Job: the cover of a 32 x 32 mm lift stage, which also limits upward travel. Datum: centre of its underside, z up. It clamps a 0.2 mm spring sheet onto the frame, whose M1.6 threads are at (±8, ±13.4). A platform, 15 x 22 mm with 0.6 mm corners, rises through it to z 3.2. Below, two lugs 5 mm wide reach y ±12.5 with their tops at z 0.9; they must meet the cover after 0.11 mm of rise and may press with 40 N. Leaves of the sheet move with the platform inside a 21 x 21 mm opening. The platform also sinks 0.12 mm, and a load plate on it may overhang everything. The customer's M1.6 cap screws go in from above on a 24 mm square. Dowels of 2 mm at (13, -7) and (-13, 7) stick up to z 1.2 and must stay captive. It works in vacuum. We build 500 stages a year.

At its lowest the platform's face is at 3.2 - 0.12 = 3.08 mm. The plate is 2.8 mm thick, so an overhanging load clears it by 0.28 mm.

It is milled from aluminium 7075 and lapped underneath, the face from which the stop is measured. A relief 1.01 mm deep leaves 0.11 mm over the lugs and gives the leaves room. The window is 15.4 x 22.4 mm, a 0.2 mm slit all round. That leaves 1.3 mm of each lug under solid metal 1.79 mm thick.

All eight screws sit in counterbores with 0.9 mm of metal under the heads, which end 0.3 mm below the surface.

The dowel holes are blind, with 0.8 mm of cover, so the pins can't work out upward. Blind holes trap air in vacuum, so a groove leads from each to the relief.

The model, in build123d:

```python
"""Top plate."""

from math import copysign
from build123d import *

SIDE = 32
CORNER_R = 0.6
EDGE = 0.2
TOP_T = 2.8
BODY_SCREWS, MOUNT_HOLES = (16, 26.8), (24, 24)  # pitches; the outer four run through, for the user's M1.6 x 16 cap screws
ROOM, ROOM_W, BAY_W, WING_X, WING_W, ROOM_R = 29.4, 21, 11, 10.5, 6.8, 1.6  # cross-shaped room inside
DOWELS = [(13, -7), (-13, 7)]
DOWEL_SLIP = 2.03
REAM_TOP = 1.5
DOWEL_PILOT = (1.9, 2)
VENT_W = 1.5
CLEAR = 1.8
CBORE_D = 3.3
SEAT_T = 0.9  # metal under a sunk head
TABLE = (15, 22)
TABLE_R = 0.6
SLIT = 0.2
STOP_UP = 0.11
TOP_RELIEF = SEAT_T + STOP_UP
UP = (Align.CENTER, Align.CENTER, Align.MIN)


def corners(pitch):
    return [(sx * pitch[0] / 2, sy * pitch[1] / 2) for sx, sy in ((-1, -1), (1, -1), (1, 1), (-1, 1))]


TOP_VENTS = [((x, y), (copysign(WING_X, x), y)) for x, y in DOWELS]


def body_outline():
    with BuildSketch() as outline:
        RectangleRounded(SIDE, SIDE, CORNER_R)
    return outline.sketch


def room_outline(front=-ROOM / 2, rear=ROOM / 2):
    """Outline of the relief: a square for the leaves, a bay at each end for the lugs, and a wing to each side, as in the frame below. front and rear can cut it short in y; here it stays whole."""
    with BuildSketch() as room:
        for width, depth in ((2 * WING_X, ROOM_W), (BAY_W, ROOM), (ROOM, WING_W)):
            near, far = max(front, -depth / 2), min(rear, depth / 2)
            if near < far:
                with Locations((0, near)):
                    RectangleRounded(width, far - near, ROOM_R, align=UP[1:])
    return room.sketch


def vent_outline(runs):
    with BuildSketch() as vents:
        for start, end in runs:
            SlotCenterPoint((Vector(start) + Vector(end)) / 2, end, VENT_W)
    return vents.sketch


def window_outline():
    with BuildSketch() as window:
        RectangleRounded(TABLE[0] + 2 * SLIT, TABLE[1] + 2 * SLIT, TABLE_R + SLIT)
    return window.sketch


with BuildPart() as plate:
    extrude(body_outline(), TOP_T)
    chamfer(plate.edges().group_by(Axis.Z)[-1], EDGE)
    extrude(room_outline(), TOP_RELIEF, mode=Mode.SUBTRACT)
    extrude(window_outline(), TOP_T, mode=Mode.SUBTRACT)
    extrude(vent_outline(TOP_VENTS), REAM_TOP, mode=Mode.SUBTRACT)
    with Locations(*DOWELS):
        for diameter, depth in (DOWEL_PILOT, (DOWEL_SLIP, REAM_TOP)):
            Cylinder(diameter / 2, depth, align=UP, mode=Mode.SUBTRACT)
    with Locations((0, 0, TOP_T)), Locations(*corners(BODY_SCREWS), *corners(MOUNT_HOLES)):
        CounterBoreHole(CLEAR / 2, CBORE_D / 2, TOP_T - SEAT_T)

result = plate.part
```
